The outermost rod on each flank of a wooden walking horse links the crank pin to a hind-leg pin 43 mm away; both are 3.98 mm steel pins with flat outer heads at the same height. Under the head at the crank there is 4.4 mm down to the next rod, while at the leg there is 12.8 mm down to the next link, with nothing between. It pushes and pulls with up to 10 N at 40 turns a minute, and the leg's pin is held only at its inner end, so a load far out would bend it. Loose spacers are not wanted, and 1,200 rods a year must serve both flanks.

The 12.8 mm gap at the leg pin is the problem to solve. A plain 3.5 mm rod would sit at the outer end of that pin and need a loose spacer. Instead the rod carries a boss 9 mm high and 7.5 across on its inner face, with the 4.1 mm hole running right through. The rod then bears on 12.5 mm of pin, down to the next link, and keeps 0.3 mm of float.

At the crank a 0.6 mm pad is enough: 4.1 mm of wood in 4.4 mm.

The bar is straight, 7 mm wide, with 10 mm eyes. Push and pull alone put little stress in it: 10 N on about 24 mm² is 0.4 MPa. The boss adds some sideways bending, as it takes the force inward of the bar.

Both spacers are on one face and the outline is symmetrical, so the rod is turned over for the other flank. Beech is routed from a board thick enough for the boss, with the bar's edges rounded to 1 mm.

The model, in build123d:

```python
"""Hind lower rod. The crank pin's axis is the origin. The outer face, under the pins' heads, lies on z = 0, and the spacers point up."""

from collections import namedtuple
from build123d import *

BODY_GAP, PLATE_T, EDGE_R = 20, 5, 1
LINK_T, LINK_W, EYE_D, BLEND_R, LAYER = 3.5, 7, 10, 1.6, 4.2
DISC_T, PLATE_GAP = 6, 1.7  # discs and arches, the first layer, are thicker to seat the long pins, and stand clear of the plate
PAD_D, BOSS_D = 6.8, 7.5  # the links carry their own spacers: a pad toward the next layer, a boss across an empty one
STOUT_D = 4
FLOAT = 0.1
LEAD_IN = 0.3
FREE = 0.1
KEEPER_HEAD = (4, 0.5)
SINK_PLAY = 0.2
TONGUE_W = 10.5
Link = namedtuple("Link", "middle length bows")
HIND = dict(axle=(-37.5, 184.5), hand=-1, upper_rod=40, lower_rod=43, swing=30, swing_bow=5, pastern=22, hoof_pins=9,
            disc=Link((-2.5, 22), 20.5, (-3.5, -9.5, -10)), arch=Link((22, -19.5), 36, (-8, -4)), tongue=[(6, -10.5), (16, 0)],
            lever=Link((21.5, -17), 31.5, (-5.5, -2.5)), shank=Link((29.5, -1), 48, (-1, 1)), cannon=Link((14.5, 13.5), 50, (0, 4)),
            hoof=[(-4.5, -3), (-12.5, -6), (1.5, -22.5), (17, 4.5)], rod_layers=(3, 5))
BODY_HALF = BODY_GAP / 2 + PLATE_T
UP = (Align.CENTER, Align.CENTER, Align.MIN)


def pt(p):
    return p if isinstance(p, complex) else complex(*p)


def xy(p):
    return pt(p).real, pt(p).imag


def blended(sketch, radius=BLEND_R):
    """An outline with its inside corners rounded."""
    with BuildSketch() as outline:
        add(sketch)
        offset(amount=radius)
        offset(amount=-radius)
    return outline.sketch


def bar_line(a, b, bow):
    with BuildLine(mode=Mode.PRIVATE) as line:
        SagittaArc(xy(a), xy(b), bow) if bow else Line(xy(a), xy(b))
    return line.edge()


def link_outline(pins, bows, tongue=None, width=LINK_W, eye=EYE_D):
    """Bars from pin to pin, with an eye at each."""
    bars = [bar_line(a, b, bow) for a, b, bow in zip(pins, pins[1:], bows)]
    stub = bar_line(*tongue, 0) if tongue else None
    with BuildSketch() as outline:
        for bar in bars:
            SlotArc(bar, width)
        with Locations(*pins):
            Circle(eye / 2)
        if tongue:
            SlotArc(stub, TONGUE_W)
    return blended(outline.sketch)


Eye = namedtuple("Eye", "d spacer sink", defaults=(0, None))


def board_piece(outline, thickness, eyes=(), windows=(), rounded=True):
    """A piece cut from a planed board: rounded edges, pin holes with their spacers and lead-ins, and windows."""
    with BuildPart() as piece:
        extrude(outline, thickness, dir=(0, 0, 1))
        if rounded:
            fillet(piece.faces().filter_by(Plane.XY).edges(), EDGE_R)
        for (x, y), (d, spacer, sink) in eyes:
            if spacer:
                with Locations((x, y, thickness)):
                    Cylinder((BOSS_D if spacer > LAYER else PAD_D) / 2, spacer, align=UP)
            with Locations((x, y, thickness + spacer)):
                CounterSinkHole(d / 2, d / 2 + LEAD_IN, thickness + spacer + 1, 90)
            with Locations(Plane((x, y, 0), z_dir=(0, 0, -1))):
                if sink is None:
                    CounterSinkHole(d / 2, d / 2 + LEAD_IN, thickness / 2, 90)
                elif sink:
                    Hole((KEEPER_HEAD[0] + SINK_PLAY) / 2, sink)
        for window in windows:
            extrude(window, thickness, dir=(0, 0, 1), mode=Mode.SUBTRACT)
    return piece.part


def layer_face(layer):
    """How far a layer's outer face lies from the middle plane; layer 0 is the body plate."""
    return BODY_HALF + PLATE_GAP + DISC_T + (layer - 1) * LAYER if layer else BODY_HALF


def layer_back(layer):
    return layer_face(layer) - {0: PLATE_T, 1: DISC_T}.get(layer, LINK_T)


def spacer_between(inner, outer):
    return layer_back(outer) - layer_face(inner) - FLOAT


PAD = spacer_between(1, 2)


def plain_link(length, eyes, bow=0):
    pins = [(0, 0), (length, 0)]
    return board_piece(link_outline(pins, [bow]), LINK_T, list(zip(pins, eyes)))


leg = HIND

result = plain_link(leg["lower_rod"], (Eye(STOUT_D + FREE, PAD), Eye(STOUT_D + FREE, spacer_between(2, leg["rod_layers"][1]))))
```
